It sits between a track motor's gearhead and the inside of a robot's hull wall. The motor slides along the wall to tension a chain. All positions are from the motor's axis.

- Gearhead face: 52 mm round, with a pilot 32 mm across and 2 mm high, and four M5 threads on a 45 mm circle, at 45° to the slide.
- The wall's bolt slots are 5.5 mm wide and let the motor slide 3 mm each way. They must stay covered at both ends of travel.
- A sponge disc, 32 mm across and 3 mm thick, seals between pilot and wall; it should be squeezed by a third.
- A 54 mm round flange on the same wall has its centre 60.8 mm away along the slide.
- Chain pull up to 480 N.

The thickness follows from pilot and seal: 2 mm of pilot plus 2 mm of squeezed sponge makes 4 mm. A flat plate does it, so it is laser-cut from 5052 sheet and deburred, without bends.

The outline has to cover the slots. Their ends lie 21.7 mm from the axis along the slide. The round gearhead reaches only 20.6 mm there, so it would leave them open. A plate 60 mm long still overlaps them by 5 mm with the motor fully to one side. It can't be much longer: at full travel it passes the neighbouring flange by 0.8 mm. Across the slide it is 56 mm.

The 32.3 mm bore fits over the pilot and also holds the sponge disc in place. Four 5.5 mm holes pass the bolts, which clamp gearhead, plate and wall together against the chain's pull.

CAD program (FreeCAD, mm):

```python
"""Motor spacer."""

from math import cos, radians, sin

import FreeCAD as App
import Part
from FreeCAD import Vector

CLEARANCE = {3: 3.4, 4: 4.5, 5: 5.5, 6: 6.6, 8: 9}  # ISO 273
FOAM_GAP = 2


def polar(radius, angle):
    return radius * cos(radians(angle)), radius * sin(radians(angle))


def ring(radius, count, first=0):
    return [polar(radius, first + 360 * k / count) for k in range(count)]


MOTOR_PILOT_D = 32
MOTOR_BOLTS = ring(22.5, 4, 45)
SPACER_L = 60
SPACER_H = 56
MOTOR_PILOT_L = 2
SPACER_T = MOTOR_PILOT_L + FOAM_GAP

plate = Part.makeBox(SPACER_L, SPACER_H, SPACER_T, Vector(-SPACER_L / 2, -SPACER_H / 2, 0))
corners = [
    e for e in plate.Edges
    if abs(e.Vertexes[0].Z - e.Vertexes[1].Z) > SPACER_T / 2
]
plate = plate.makeFillet(5, corners)

holes = [Part.makeCylinder(MOTOR_PILOT_D / 2 + 0.15, SPACER_T)]
for x, y in MOTOR_BOLTS:
    holes.append(Part.makeCylinder(CLEARANCE[5] / 2, SPACER_T, Vector(x, y, 0)))

result = plate.cut(holes)
Part.show(result)
```
